- Carries a welding torch's clamp beside an insulating post at the end of a robot arm.
- Datum: the middle of the post's end face, z away from the robot, x toward the torch.
- Post: Ø62, two M6 threads at (±20, 0) in steel inserts, holes for 4 mm dowels at (23, 10) and (-23, -10).
- Clamp: a flat face at x = 45, from z = 97 to 131. It has M5 threads at y = ±9, z = 107 and 121, and 4 mm dowels at y = 0, z = 104 and 124.
- The torch's axis is at x = 74. Its handle, up to Ø56.6, passes at z = 29 and must not be touched.
- A jammed nozzle is pushed with 70 N at z = 470, from any side.
- Screws must be reachable with a straight key.
- Build rate: 500 a year.

The nozzle's push makes 70 x 0.47 = 33 N m at the post, and any flex shows at the weld. The bracket is therefore a thick angle, milled in one piece from 6061 plate, which has no weld to warp it.

Foot and leg are 16 mm thick and 30 mm wide, joined by a slanted web. Where the leg leaves the web, the moment is about 29 N m and the stress 29,000 / 1280 = 23 MPa. Across the screw holes it stays below 40 MPa.

The leg's outer face is at x = 45, on the clamp's face, so the handle passes with about 0.7 mm. That is tight, but it keeps the leg straight.

One of the foot's screws lies under the web. An 11 mm bore through the web lets its head and the key in. The four clamp screws are sunk 3 mm into the leg. Tight dowel holes in the foot and sliding ones in the leg fix the torch's position.

CAD program (CadQuery, mm):

```python
"""Torch bracket. Here z starts at the robot's flange, so the post's end face, the brief's datum, is at z = 121."""

from math import radians, tan
import cadquery as cq

TIGHT = 0.01  # on the radius of a press seat
CLEAR = {2: 2.4, 2.5: 2.9, 3: 3.4, 4: 4.5, 5: 5.5, 6: 6.6, 8: 9}
HEAD = {2: 3.8, 2.5: 4.5, 3: 5.5, 4: 7, 5: 8.5, 6: 10, 8: 13}
PIN_L = 12
POST_END = 121
MOUNT_SCREWS = [(20, 0), (-20, 0)]
MOUNT_PIN, FOOT_PINS, LEG_PINS = 4, [(23, 10), (-23, -10)], [(0, 7), (0, 27)]  # dowels carry the flange's location on to the torch
ANGLE_W, ANGLE_T, LEG = 30, 16, (29, 45)
CLAMP_Z = 218
LEG_SUNK = 3
LEG_SCREWS = [(9, 10), (-9, 10), (9, 24), (-9, 24)]  # across, and along z from the clamp's end nearest the robot
ANGLE = [(-29, POST_END), (36, POST_END), (LEG[1], 136), (LEG[1], 250), (LEG[0], 250), (LEG[0], 174), (1, POST_END + ANGLE_T), (-29, POST_END + ANGLE_T)]


def reamed(d, depth):
    """Cutter for a blind reamed hole, with its mouth at the origin and its point towards -z."""
    drill_r = (MOUNT_PIN - 0.1) / 2
    drill_depth = depth + 1
    point = drill_r * tan(radians(20))
    return (
        cq.Workplane("XZ")
        .polyline([(0, 0), (d / 2, 0), (d / 2, -depth), (drill_r, -depth), (drill_r, -drill_depth), (0, -drill_depth - point)])
        .close()
        .revolve(360, (0, 0), (0, 1))
    )


part = cq.Workplane("XZ").polyline(ANGLE).close().extrude(ANGLE_W / 2, both=True)
for x, z in (ANGLE[2], ANGLE[5], ANGLE[6]):
    part = part.edges(cq.selectors.NearestToPointSelector((x, 0, z))).fillet(10)

# screws into the post
part = (
    part.copyWorkplane(cq.Workplane("XY", origin=(0, 0, POST_END + ANGLE_T + 36)))
    .pushPoints(MOUNT_SCREWS)
    .cboreHole(CLEAR[6], HEAD[6] + 1, 36)
)

# screws into the clamp
leg_plane = cq.Plane(origin=(LEG[0], 0, CLAMP_Z), xDir=(0, -1, 0), normal=(-1, 0, 0))
part = (
    part.copyWorkplane(cq.Workplane(leg_plane))
    .pushPoints(LEG_SCREWS)
    .cboreHole(CLEAR[5], 9, LEG_SUNK)
)

# press seats for the foot's dowels
foot_dowel = reamed(MOUNT_PIN - 2 * TIGHT, PIN_L / 2).rotate((0, 0, 0), (1, 0, 0), 180)
for x, y in FOOT_PINS:
    part = part.cut(foot_dowel.translate((x, y, POST_END)))

# slip holes for the clamp's dowels
leg_pin_hole = reamed(MOUNT_PIN + 3 * TIGHT, PIN_L / 2 + 1).rotate((0, 0, 0), (0, 1, 0), 90)
for y, z in LEG_PINS:
    part = part.cut(leg_pin_hole.translate((LEG[1], y, CLAMP_Z + z)))

result = part
```
